A swivel joint has two tapered roller bearings in one housing bore of 54.985 mm. Something must keep their outer rings 7 mm apart and let grease in between them.

The outer rings are 55 mm in outside diameter, with 1 mm corners. Rollers and cages reach out to 44.4 mm diameter at the faces toward the gap. Three 6 mm radial holes in the housing, 90° apart, open at the middle of the gap. Grease is pumped in at one of them, and screws that close the other two end at the bore. Nobody will turn the part to a given angle when fitting it.

The bearings squeeze it with up to 15 kN in a hard stop. The yearly need is 720.

A plain ring carries the squeeze, and its outside has to pass grease from any angle.

It is turned from C45 tube, 7 mm long and 54.9 mm outside, so that it slides into the bore by hand. The 48 mm bore clears the rollers and cages by 1.8 mm all round. With the corners taken off, it touches each outer ring between about 48.6 and 53 mm diameter, 350 mm² in all. At 15 kN that is 43 MPa. The 2 mm wall left behind the grease groove sees 15,000 / 314 = 48 MPa. Both are low for this steel.

A groove 2.65 mm wide and 1.45 mm deep runs round the middle of the outside. It leads grease from the feed hole to one 2 mm radial hole, wherever that happens to lie. The closing screws are wider than the groove and end on its lands, so they don't block it.

The model, in build123d:

```python
"""Cup spacer."""

from build123d import *

TAPER_D = 55
SPACER_W, SPACER_BORE = 7, 48
SLIP = 0.05
GROOVE_W = 2.65
FOOTED = (Align.CENTER, Align.CENTER, Align.MIN)


def eased(corners):
    """The points of a half section, from corners (diameter, z) or (diameter, z, chamfer)."""
    points = []
    for k, corner in enumerate(corners):
        if len(corner) == 2:
            points.append(corner)
            continue
        for other in (corners[k - 1], corners[(k + 1) % len(corners)]):
            way = Vector((other[0] - corner[0]) / 2, other[1] - corner[1]).normalized() * corner[2]
            points.append((corner[0] + 2 * way.X, corner[1] + way.Y))
    return points


def half_section(corners):
    """To be revolved about Z. It starts inside at the low end, and runs out, up and back in."""
    with BuildSketch(Plane.XZ) as section:
        with BuildLine():
            Polyline([(d / 2, z) for d, z in eased(corners)], close=True)
        make_face()
    return section.sketch


def ring_corners(bore, outside, length, edge=0.3, bore_edge=0.3):
    return [(bore, 0, bore_edge), (outside, 0, edge), (outside, length, edge), (bore, length, bore_edge)]


def groove(root, z, width):
    return half_section([(root, z), (root + 20, z), (root + 20, z + width), (root, z + width)])


CUP_SPACER = ring_corners(SPACER_BORE, TAPER_D - 2 * SLIP, SPACER_W)
SPACER_GROOVE = (TAPER_D - 3, (SPACER_W - GROOVE_W) / 2, GROOVE_W)  # leads the grease round to its hole

with BuildPart() as spacer:
    revolve(half_section(CUP_SPACER))
    revolve(groove(*SPACER_GROOVE), mode=Mode.SUBTRACT)
    with Locations(Pos(0, 0, SPACER_W / 2) * Rot(0, -90, 0)):
        Cylinder(2 / 2, TAPER_D, align=FOOTED, mode=Mode.SUBTRACT)

result = spacer.part
```
